The lifting deck of a load-carrying robot slides on four upright 25 mm posts. Each post has a self-aligning bush, and your part joins that bush to the steel carriage above it.

Datum is the upper face of the bush's flange, heights upward. The bush has a 40 mm body that rises 51 mm above the flange. The flange is 62 mm across and 8 mm thick, with four M5 clearance holes on a 51 mm circle. The carriage's underside is at 100 mm. It has a 34 mm hole, and round it four 7 mm holes on the same 51 mm circle for M6 screws from above.

A 32 mm stop disc on the post's end passes up and down inside your part, and has to meet the bush's upper end. An emergency stop can put 1.4 kN sideways on one bush. Dry indoor use; 800 a year.

A tube does this job, with one end for each neighbour. I turn it from 6061 hollow bar, which is light and needs no coating indoors.

The outside is 62 mm, matching the bush's flange. The lower 52 mm are bored to 40.02 mm, so the bush's body is located over its whole length with 1 mm to spare above it. Above that the bore narrows to 34 mm. This lets the 32 mm stop disc through to the bush, and leaves more metal round the upper threads.

Side load acts near the bush's middle, about 79 mm below the carriage: 1.4 kN x 79 mm = 110 N m. On the 62/40 mm tube that is about 6 MPa, so stiffness comes free with the diameters.

Both ends have four blind threads, 14 mm deep: M5 below for the bush, M6 above for the carriage. The top is plain, without a spigot, so the sleeve can shift in the carriage's 7 mm holes and settle on its post before the screws are tightened.

The model, in build123d:

```python
"""Guide sleeve."""

import math
from build123d import *

Z_TOP = 280
DECK_T = 12
Z_DECK = Z_TOP - DECK_T
NUT_D = 40
NUT_FLANGE = 62
NUT_PCD = 51
GUIDE_BUSH_L = 59
GUIDE_FLANGE_T = 8
GUIDE_SCREW = 5
Z_SLEEVE = 148
SLEEVE_BORE = 34
CARRIAGE_T = 20
Z_CARRIAGE = Z_DECK - CARRIAGE_T
PITCH = {3: 0.5, 4: 0.7, 5: 0.8, 6: 1, 8: 1.25, 10: 1.5, 12: 1.75, 16: 2}
FLIP = Rot(180, 0, 0)
DOWN = (Align.CENTER, Align.CENTER, Align.MAX)


def ring(pcd, count, start=0):
    turns = [math.radians(start + 360 * k / count) for k in range(count)]
    return [(pcd / 2 * math.cos(t), pcd / 2 * math.sin(t)) for t in turns]


def at(points, z=0, turn=Location()):
    return [Pos(x, y, z) * turn for x, y in points]


NUT_SCREWS = ring(NUT_PCD, 4, 45)


def section(steps):
    """Half section of a turned piece, from corners (diameter, height) or (diameter, height, chamfer)."""
    with BuildSketch(Plane.XZ) as sketch:
        Polygon(*[(d / 2, z) for d, z, *_ in steps], align=None)
        for d, z, *size in steps:
            if size:
                chamfer(sketch.vertices().sort_by_distance((d / 2, z, 0))[0], *size)
    return sketch.sketch


def drill(places, d, depth):
    with Locations(*places):
        Cylinder(d / 2, depth, align=DOWN, mode=Mode.SUBTRACT)


def tap(places, d, depth):
    """A blind thread, with the core hole three pitches deeper."""
    drill(places, d, depth)
    drill(places, round(d - PITCH[d], 1), depth + 3 * PITCH[d])


height = Z_CARRIAGE - Z_SLEEVE
screw = GUIDE_SCREW
top_screws = NUT_SCREWS

seat = GUIDE_BUSH_L - GUIDE_FLANGE_T + 1
with BuildPart() as part:
    revolve(section([(NUT_D + 0.02, 0, 0.5), (NUT_FLANGE, 0, 0.5), (NUT_FLANGE, height, 1), (SLEEVE_BORE, height, 0.5), (SLEEVE_BORE, seat), (NUT_D + 0.02, seat)]), Axis.Z)
    tap(at(top_screws, height), 6, 14)
    tap(at(NUT_SCREWS, 0, FLIP), screw, 14)

result = part.part
```
